A single cylinder drives the left arm of a timber grapple, and this link makes the right arm follow. It joins two 30 mm pins 561 mm apart, each in a pair of flanged steel bushes of 36 mm outside diameter with 2 mm flanges, and works in slots 36 mm high; it pulls with up to 115 kN and pushes with up to 77 kN, outdoors among bark and grit. Both ends need a grease nipple M8 × 1, and the one at the right arm must point 66° off the link's axis, toward the stem, with a protecting tube of 30 mm diameter round it. Yearly need: 120.

The slot settles the thickness: 36 mm less two 2 mm flanges and 2 mm of play leaves 30 mm. Plate this thick is plasma-cut, then the eyes are bored for the bushes.

The shank is 34 mm wide, so 115 kN gives 113 MPa. In compression it would buckle at π²EI/L² = 504 kN, far above 77 kN. The eyes decide the material. With a 28 mm end radius round a 36 mm bore the walls are 10 mm, and a nipple hole weakens one side. At the nose 115 kN acts on about 564 mm², or 204 MPa, and the bore's edge sees at least twice that. S355 would yield there, so I use 450 HB plate.

Hollows of 100 mm radius lead from the shank into the eyes. One nipple sits in the end of its eye. The other gets a flat nose 34 mm wide at 66°, which gives the 30 mm tube a face to be welded to.

CAD program (CadQuery, mm):

```python
"""Timing link."""

import math
import cadquery as cq


def polar(centre, radius, angle):
    return centre[0] + radius * math.cos(math.radians(angle)), centre[1] + radius * math.sin(math.radians(angle))


def heading(a, b):
    return math.degrees(math.atan2(b[1] - a[1], b[0] - a[0]))


def left(point):
    return (-point[0], *point[1:])


ARM_PIVOT = (272, 0)
LEFT_PIVOT = left(ARM_PIVOT)
ARM_TAIL = polar(LEFT_PIVOT, 166, 47)
LINK_PIN = polar(ARM_PIVOT, 126, -45)
LINK_PIN_D = 30
LINK_T = 30
LINK_W = 34
LINK_END_R = 28
LINK_BUSH = (LINK_PIN_D, 36, 14, 44, 2)
LINK_LENGTH, LINK_NOSE_ANGLE = math.dist(ARM_TAIL, LINK_PIN), -66


def band(*discs):
    """The outline of a taut band laid anticlockwise round discs (x, y, r). A negative r is a hollow, 0 a sharp corner."""
    runs = []
    for a, b in zip(discs, discs[1:] + discs[:1]):
        out = heading(a, b) - 90 + math.degrees(math.asin((a[2] - b[2]) / math.dist(a[:2], b[:2])))
        runs.append((polar(a, a[2], out), polar(b, b[2], out), out))
    outline = cq.Workplane("XY").moveTo(*runs[0][0])
    for (_, end, out), (after, _, out_after), disc in zip(runs, runs[1:] + runs[:1], discs[1:] + discs[:1]):
        outline = outline.lineTo(*end)
        if disc[2]:
            turn = (out_after - out) % 360 if disc[2] > 0 else -((out - out_after) % 360)
            outline = outline.threePointArc(polar(disc, disc[2], out + turn / 2), after)
    return outline.close()


def drill(at, way, diameter, depth):
    return cq.Workplane(cq.Plane(origin=at, normal=way)).circle(diameter / 2).extrude(depth)


LINK_NOSE = polar((LINK_LENGTH, 0), LINK_END_R + 2, LINK_NOSE_ANGLE)


def way_of(angle):
    return (*polar((0, 0), 1, angle), 0)


result = (
    band((0, 0, LINK_END_R), (62, -LINK_W / 2 - 100, -100), (LINK_LENGTH - 95, -LINK_W / 2 - 100, -100),
         (*polar(LINK_NOSE, 17, LINK_NOSE_ANGLE - 90), 0), (*polar(LINK_NOSE, 17, LINK_NOSE_ANGLE + 90), 0),
         (LINK_LENGTH, 0, LINK_END_R), (LINK_LENGTH - 62, LINK_W / 2 + 100, -100), (62, LINK_W / 2 + 100, -100))
    .extrude(LINK_T)
    .faces(">Z").workplane(origin=(0, 0, 0))
    .pushPoints([(0, 0), (LINK_LENGTH, 0)])
    .hole(LINK_BUSH[1])
    .cut(drill((*LINK_NOSE, LINK_T / 2), way_of(LINK_NOSE_ANGLE + 180), 8, LINK_END_R))  # M8 x 1 for the grease nipple
    .cut(drill((-LINK_END_R, 0, LINK_T / 2), (1, 0, 0), 8, LINK_END_R))  # the other eye's nipple
)
```
